- Covers the outlet box behind a wall sconce and carries the sconce's arm. Datums: the wall's face and the box's centre axis.
- Must hide a ragged hole 125 mm across; at most 160 mm wide.
- Arm: a collar 16.5 mm across seats on the axis, 32 mm from the wall. Its key, a 10.5 mm square with corners on a 14 mm circle, passes through. A nut behind clamps with 2,500 N through a washer 44 mm across.
- Wall fixing: two M4 studs, 35 mm either side of the axis. Their ball-shaped nuts have flat seats 6.5 mm across, 24 mm from the wall.
- Behind it, mounting bars reach 45 mm from the axis at 16 mm from the wall; nuts on the studs reach 19.2 mm.
- Arm loads: 5.2 N m bending, 4.3 N m twist.
- Damp rooms; aged-brass look; the arm's joint must conduct to ground.
- 20,000 a year.

The plate must be a hollow cover that also holds an arm, so it is a dome of 1 mm DC01, blanked, drawn, restruck, trimmed and pierced. At 20,000 a year the press tools pay. The rim is 140 mm across, 7.5 mm past the hole all round.

The middle is flat for just over 17 mm, so the collar seats fully. Friction there holds about 2,500 N × 0.15 × 7 mm = 2.6 N m, short of the 4.3 N m twist. The hole is therefore a 10.7 mm square that the key can bear on.

At the studs the dome slopes by about 16°, and a nut would touch on one edge. Two dimples give flat seats at 24 mm, about 8 mm across, with 4.5 mm holes. They are restruck with blended edges, and the holes are pierced last so that drawing can't stretch them. A step runs round the dome outside the dimples.

The face is brass plated, darkened and lacquered, with the ground faces masked.

The part in CadQuery (millimetres):

```python
"""Backplate."""

import math
import cadquery as cq

PLATE_T = 1
PLATE_R = 70
PLATE_DEPTH = 32
PLATE_PROFILE = [(0, PLATE_DEPTH), (9.5, PLATE_DEPTH, 8), (34, 26.5, 150), (56.5, 19, 2.5), (58, 14.5, 1.6), (PLATE_R, 11, 2.5), (PLATE_R, 0)]
STUD_X = 35
SEAT_DEPTH, SEAT_R, SEAT_SLOPE, SEAT_BLEND = 24, 4.5, 38, 1.6  # dimples for the ball nuts
KEY_HOLE, KEY_HOLE_ROUND = 10.7, 0.8
STUD_HOLE = 4.5


def outline(profile, under=0):
    """The profile's line with its corners rounded, or a line so far under it."""
    points = [cq.Vector(*row[:2]) for row in profile]
    ways = [(b - a).normalized() for a, b in zip(points, points[1:])]
    shifts = [cq.Vector(way.y, -way.x) * under for way in ways]
    start, end = points[0] + shifts[0], points[-1] + shifts[-1]
    line = cq.Workplane("XZ").moveTo(start.x, start.y)
    for i, row in enumerate(profile[1:-1]):
        reach = row[2] * math.tan(ways[i].getAngle(ways[i + 1]) / 2)
        a = points[i + 1] - ways[i] * reach + shifts[i]
        b = points[i + 1] + ways[i + 1] * reach + shifts[i + 1]
        line = line.lineTo(a.x, a.y).tangentArcPoint((b.x, b.y), relative=False)
    return line.lineTo(end.x, end.y)


def dimple(under):
    """The room in a ball nut's seat, down to a face so far under the sheet's outside."""
    floor, slope = SEAT_DEPTH - under, math.radians(SEAT_SLOPE)
    seat = SEAT_R + under * math.tan(slope / 2)
    mouth = (seat + (PLATE_DEPTH - floor) / math.tan(slope), PLATE_DEPTH)
    return (
        outline([(0, floor), (seat, floor, SEAT_BLEND + under), mouth])
        .lineTo(0, PLATE_DEPTH)
        .close()
        .revolve(360, (0, 0, 0), (0, 1, 0))
    )


def dome(under):
    """All that lies behind the backplate's outside, or behind a face so far under it."""
    seat = dimple(under).val()
    seats = (
        cq.Workplane("XY")
        .pushPoints([(0, -STUD_X), (0, STUD_X)])
        .eachpoint(lambda loc: seat.moved(loc))
    )
    return (
        outline(PLATE_PROFILE, under)
        .lineTo(0, 0)
        .close()
        .revolve(360, (0, 0, 0), (0, 1, 0))
        .cut(seats)
        # the dimples' mouths are the only edges that are neither straight nor round
        .edges("not (%CIRCLE or %LINE)")
        .fillet(SEAT_BLEND + PLATE_T - under)
        .rotate((0, 0, 0), (0, 0, 1), 90)
    )


square_hole = (
    cq.Workplane("XY")
    .rect(KEY_HOLE, KEY_HOLE)
    .extrude(PLATE_DEPTH)
    .edges("|Z")
    .fillet(KEY_HOLE_ROUND)
)
stud_holes = (
    cq.Workplane("XY")
    .pushPoints([(-STUD_X, 0), (STUD_X, 0)])
    .circle(STUD_HOLE / 2)
    .extrude(PLATE_DEPTH)
)

plate = dome(0).cut(dome(PLATE_T)).cut(square_hole).cut(stud_holes)

result = plate
```
